We need a piece that lets a waste cap made for S55 necks sit on an S50 canister. All heights are from its top rim.

- Above: the cap's collar has a 54 x 5 mm internal thread and ends 13.9 mm below the rim. A flat seal, 48 mm outside and 38.6 inside, is pressed down on the rim. The cap's spigot, 39.6 mm across, reaches 4.4 mm down inside.
- Below: the canister's neck is 50 x 4 mm, right hand, with a buttress crest. It closes against a loose flat seal, 52.2 x 42 x 2 mm, which must stay in the piece when the canister is changed.

People tighten both joints by hand, with up to 3 N m. Waste runs straight through: water, ethanol, methanol and acetonitrile, at 5 to 60 °C. We build 6,000 a year.

Solvent wets the whole bore, so I take PTFE. It cannot be injection moulded, so the piece is turned from rod and its flats are milled.

The lower part is a hexagon, 60 mm across flats, for the hand. It leaves 4.7 mm of wall outside the 50.6 mm socket thread. That thread is 12 mm deep, with a broad groove for the buttress crest. Its far end is chamfered so that the last turn leaves no fin. Behind it a 51.2 mm recess grips the 52.2 mm seal.

The 40 mm bore clears the spigot by 0.2 mm a side. A chamfer at its mouth narrows the rim to a 2 mm land, which concentrates the pressure on the upper seal.

Between the hexagon and the upper thread, a 47.6 mm relief lets the threading tool run out. The wall there is still 3.8 mm.

The part in CadQuery (millimetres):

```python
"""Adapter. Z = 0 is the foot, on the canister's side, and Z points up; the top rim is at Z = 40.5."""

from math import radians, tan
import cadquery as cq

S50 = (50.6, 4)  # socket for a canister neck S50, 0.6 larger than the neck
S55 = (54, 5)  # the collar has the broad groove for a canister neck S55 (53.5); the adapter runs in it with a vee
S50_BORE = 47
GROOVE_TIP, GROOVE_ANGLE = 1.8, 30  # the S50 socket's broad groove, which takes a buttress crest
THREAD_LEAD, RELIEF = 1, 0.3  # chamfer of the S55 thread, depth of inside reliefs
ADAPTER_H, HEX_H, HEX_AF, HEX_CORNER, HEX_BEVEL, FOOT_BEVEL = 40.5, 22, 60, 5, 3.5, 1
ADAPTER_BORE, RIM_LEAD, SOCKET_H, SOCKET_THREAD, NECK_RELIEF_D, NECK_RELIEF_H = 40, 1.8, 17, 12, 47.6, 4.6


def turned(*profile):
    """A profile of (radius, height) revolved about Z."""
    return cq.Workplane("XZ").polyline(profile).close().revolve(360, (0, 0, 0), (0, 1, 0))


ADAPTER_FOOT = [(HEX_AF / 2 - 0.2, 0), (HEX_AF / 2 + 4.5, FOOT_BEVEL)]
ADAPTER_NECK = [(NECK_RELIEF_D / 2, ADAPTER_H), (S55[0] / 2, ADAPTER_H - THREAD_LEAD),
                (S55[0] / 2, HEX_H + NECK_RELIEF_H), (NECK_RELIEF_D / 2, HEX_H + NECK_RELIEF_H), (NECK_RELIEF_D / 2, HEX_H),
                (HEX_AF / 2 - 0.2, HEX_H), (HEX_AF / 2 + 4.5, HEX_H - HEX_BEVEL)]
SOCKET_CHAMFER = [(S50_BORE / 2, SOCKET_THREAD - (S50[0] - S50_BORE) / 2 - RELIEF), (S50[0] / 2 + RELIEF, SOCKET_THREAD)]


def canister_groove():
    """One turn of the S50 socket's groove."""
    root, mouth = S50[0] / 2, S50_BORE / 2 - 0.2
    flare = GROOVE_TIP / 2 + (root - mouth) * tan(radians(GROOVE_ANGLE / 2))
    helix = cq.Wire.makeHelix(S50[1], S50[1], root)
    return (
        cq.Workplane("XZ")
        .polyline([(mouth, -flare), (root, -GROOVE_TIP / 2), (root, GROOVE_TIP / 2), (mouth, flare)])
        .close()
        .sweep(cq.Workplane(obj=helix), isFrenet=True)
    )


socket, crest, bore, groove = S50[0] / 2, S50_BORE / 2, ADAPTER_BORE / 2, canister_groove()
adapter = (
    cq.Workplane("XY")
    .polygon(6, HEX_AF, circumscribed=True)
    .extrude(ADAPTER_H)
    .edges("|Z")
    .fillet(HEX_CORNER)
    .rotate((0, 0, 0), (0, 0, 1), 30)
    .intersect(turned(*ADAPTER_FOOT, *ADAPTER_NECK[::-1], (bore + RIM_LEAD, ADAPTER_H), (bore, ADAPTER_H - RIM_LEAD), (bore, SOCKET_H),
                      (socket + RELIEF, SOCKET_H), *SOCKET_CHAMFER[::-1], (crest, socket + 0.5 - crest), (socket + 0.5, 0)))
)
for turn in range(4):
    adapter = adapter.cut(groove.translate((0, 0, (turn - 0.5) * S50[1])))

result = adapter
```
